- Stands a cantilevered beam upright on a robot's carriage deck.
- Datum: the beam's root end (y = 0), the deck's top (z = 0), the beam's side face (x = 0).
- Deck: ends at y = 231. M8 screws come up at y = 33, 85, 133 and 215, and 6 mm pins stand 10 high at y = 59 (round) and 173 (diamond, free along y), all at x = 10.
- Beam: M8 bolts at y = 45 and 110, z = 26 and 86; a pin at (77, 86); M6 threads at y = 261, z = 26 and 82.
- A sliding motor plate lies above z = 108, from y = 37. An M5 stud at x = 5, z = 145 must draw it towards the root.
- Two M5 screws for a cable ledge, at (13, 82) and (240, 33).
- Load: 500 N down at y = 830, 130 beside the beam; the beam's own 110 N at y = 467.
- 300 a year.

The load tips the beam over the deck's edge: 500 × 0.599 + 110 × 0.236 = 326 N·m. Shared among the four deck screws by their distance from that edge, the hardest-worked one takes about 0.9 kN. Sideways, 500 × 130 / 10 adds 6.5 kN over the four; M8 carries both.

Those screws enter the plate's lower edge, and that sets its thickness: 20 mm leaves 6 mm of metal either side of an M8 thread. The outline is laser-cut from 6061-T6. The foot edge is then squared on the mill, since it sets the beam upright, and the edge holes are drilled, reamed and tapped in a jig.

The plate is 275 long. It runs 44 past the deck so that two M6 screws hold the beam beyond its support. It is 100 high, which keeps it 8 below the motor plate. Only at the root does an ear, 25 long, rise to 160; the tension stud passes through it and its nut pulls against the outer edge. A 52 × 36 window lies beyond the beam's bolts.

The model, in build123d:

```python
"""Root bracket. Stands the kick beam on the deck; its ear takes the belt's tension stud.

Here the beam's root end is at y = -85, so y is 85 less than in the brief; x and z are the same.
"""

import math
from collections import namedtuple
from itertools import product as combinations
from build123d import *

UP, DOWN, NOSE, TAIL, FRONT, BACK = (0, 0, 1), (0, 0, -1), (1, 0, 0), (-1, 0, 0), (0, 1, 0), (0, -1, 0)
Screws = namedtuple("Screws", "code way spots")  # the way their heads look, and where they bear


def grid(*rows):
    """Every point that the given coordinates, or tuples of them, make."""
    return list(combinations(*(row if isinstance(row, tuple) else (row,) for row in rows)))


def facing(point, way, across=None):
    """The place at a point whose z looks that way."""
    return Location(Plane(point, x_dir=across, z_dir=way))


PITCH = {3: 0.5, 4: 0.7, 5: 0.8, 6: 1, 8: 1.25, 10: 1.5, 12: 1.75, 14: 1.5}  # all coarse but M14
CLEARANCE = {3: 3.4, 4: 4.5, 5: 5.5, 6: 6.6, 8: 9, 12: 13.5}
COUNTERBORE = {3: 6.5, 4: 8, 5: 10, 6: 11}
LEAD_IN = 0.5
DOWEL, DOWEL_SEAT = (6, 20), 12  # pressed into one piece; the other slips on, so deep
PRESS = 0.03
DECK_T = 20
KICK_X = (-30, 0)
KICK_Y = (-85, 850)
KICK_WEB = 10
KICK_PULLEY_Z = 145
ROOT_T, ROOT_END, ROOT_H, ROOT_EAR = 20, 190, 100, (-60, 160)
ROOT_WINDOW = (62, 114), (37, 73)
ROOT_SCREWS = Screws("ISO4762 M8x35", DOWN, grid(ROOT_T / 2, (-52, 0, 48, 130), -DECK_T))
ROOT_DOWELS = [Pos(ROOT_T / 2, y, 0) for y in (-26, 88)]
KICK_DOWEL = facing((0, -8, 86), TAIL)
KICK_BOLTS = Screws("ISO4762 M8x45", TAIL, grid(KICK_X[0], (-40, 25), (26, 86)))
ROOT_END_SCREWS = Screws("ISO7380 M6x30", NOSE, grid(ROOT_T, 176, (26, 82)))
KICK_TENSION = Screws("ROD M5x60", BACK, [(KICK_WEB / 2, KICK_Y[0] - 9.5, KICK_PULLEY_Z)])
LEDGE_X = 65
STAY_SCREWS = Screws("ISO7380 M5x55", NOSE, [(LEDGE_X, -72, 82), (LEDGE_X, 155, 33)])
CUT = Mode.SUBTRACT


def outline(corners):
    """A sketch through corners (u, v) or (u, v, radius)."""
    with BuildSketch() as sketch:
        Polygon(*[corner[:2] for corner in corners], align=None)
        for u, v, radius in (corner for corner in corners if len(corner) == 3):
            fillet(sketch.vertices().sort_by_distance((u, v, 0))[0], radius)
    return sketch.sketch


def oblong(u, v, radius=0):
    """The corners of a rectangle that spans u and v."""
    corners = [(u[0], v[0]), (u[1], v[0]), (u[1], v[1]), (u[0], v[1])]
    return [(*corner, radius) for corner in corners] if radius else corners


def pad(axis, shape, span, mode=Mode.ADD):
    """Extrudes corners or a sketch along an axis; they lie in (y, z), (x, z) or (x, y)."""
    plane, way = {"x": (Plane.YZ.offset(span[0]), NOSE), "y": (Plane.XZ.offset(-span[0]), FRONT), "z": (Plane.XY.offset(span[0]), UP)}[axis]
    extrude(plane * (outline(shape) if isinstance(shape, list) else shape), amount=span[1] - span[0], dir=way, mode=mode)


def along(axis, spot, at):
    """The place on a line along an axis, through a spot as pad takes it."""
    u, v = spot
    return {"x": facing((at, u, v), NOSE, FRONT), "y": facing((u, at, v), FRONT, NOSE), "z": Pos(u, v, at)}[axis]


def rods(axis, spots, d, span, mode=Mode.ADD):
    with Locations(*[along(axis, spot, sum(span) / 2) for spot in spots]):
        Cylinder(d / 2, span[1] - span[0], mode=mode)


def turn(profile, mode=Mode.ADD):
    """Revolves corners (radius, z) about z."""
    revolve(Plane.XZ * outline(profile), Axis.Z, mode=mode)


def sink(places, profile):
    """Cuts a hole at each place; profile: (diameter, depth) down its -z."""
    with BuildPart() as tool:
        turn([(0, -profile[0][1]), *[(d / 2, -depth) for d, depth in profile], (0, -profile[-1][1])])
    with Locations(*places):
        add(tool.part, mode=CUT)


def seat(places, d, depth):
    """A reamed or bored seat with its lead-in."""
    sink(places, [(d + 2 * LEAD_IN, 0), (d, LEAD_IN), (d, depth)])


def sizes(code):
    """Standard, thread and length of a screw."""
    standard, size = code.split(" M")
    return standard, *map(int, size.split("x"))


def seats(screws, places=(Location(),)):
    return [place * facing(spot, screws.way) for place in places for spot in screws.spots]


def clear(screws, grip, places=(Location(),), sunk=0):
    """Clearance holes through the grip, countersunk for such a screw, or counterbored so deep."""
    standard, d, _ = sizes(screws.code)
    hole = CLEARANCE[d]
    if standard == "ISO10642":
        mouth = [(2.24 * d, 0), (hole, (2.24 * d - hole) / 2)]
    else:
        mouth = [(COUNTERBORE[d], -sunk), (COUNTERBORE[d], 0), (hole, 0)] if sunk else [(hole, 0)]
    sink(seats(screws, places), mouth + [(hole, grip)])


def tap(screws, start, wall=0, places=(Location(),)):
    """Tapped holes that begin so far under the heads: through a wall, or blind with room for tap and drill."""
    _, d, length = sizes(screws.code)
    pitch = PITCH[d]
    end = math.ceil(length + 1.5 * pitch)
    rest = [(d, start + wall)] if wall else [(d, end), (d - pitch, end), (d - pitch, end + math.ceil(2 * pitch))]
    sink(seats(screws, places), [(d, start)] + rest)


def dowel_holes(places, t):
    """The tight holes through a plate for dowels that stand out of it at these places."""
    seat(places, DOWEL[0] - PRESS, t)


def dowel_seats(places):
    """The blind seats of the piece that slips onto them."""
    seat([place * Rot(180, 0, 0) for place in places], DOWEL[0], DOWEL_SEAT)


with BuildPart() as bracket:
    pad("x", [(KICK_Y[0], 0), (ROOT_END, 0), (ROOT_END, ROOT_H, 4), (ROOT_EAR[0], ROOT_H, 6), (*ROOT_EAR, 4), (KICK_Y[0], ROOT_EAR[1], 4)], (0, ROOT_T))
    pad("x", oblong(*ROOT_WINDOW, 6), (0, ROOT_T), CUT)
    tap(ROOT_SCREWS, DECK_T)
    dowel_seats(ROOT_DOWELS)
    dowel_holes([KICK_DOWEL], ROOT_T)
    tap(KICK_BOLTS, KICK_X[1] - KICK_X[0], ROOT_T)
    tap(STAY_SCREWS, LEDGE_X - ROOT_T, ROOT_T)
    clear(ROOT_END_SCREWS, ROOT_T)
    rods("y", [KICK_TENSION.spots[0][::2]], CLEARANCE[5], (KICK_Y[0], ROOT_EAR[0]), CUT)

result = bracket.part
```
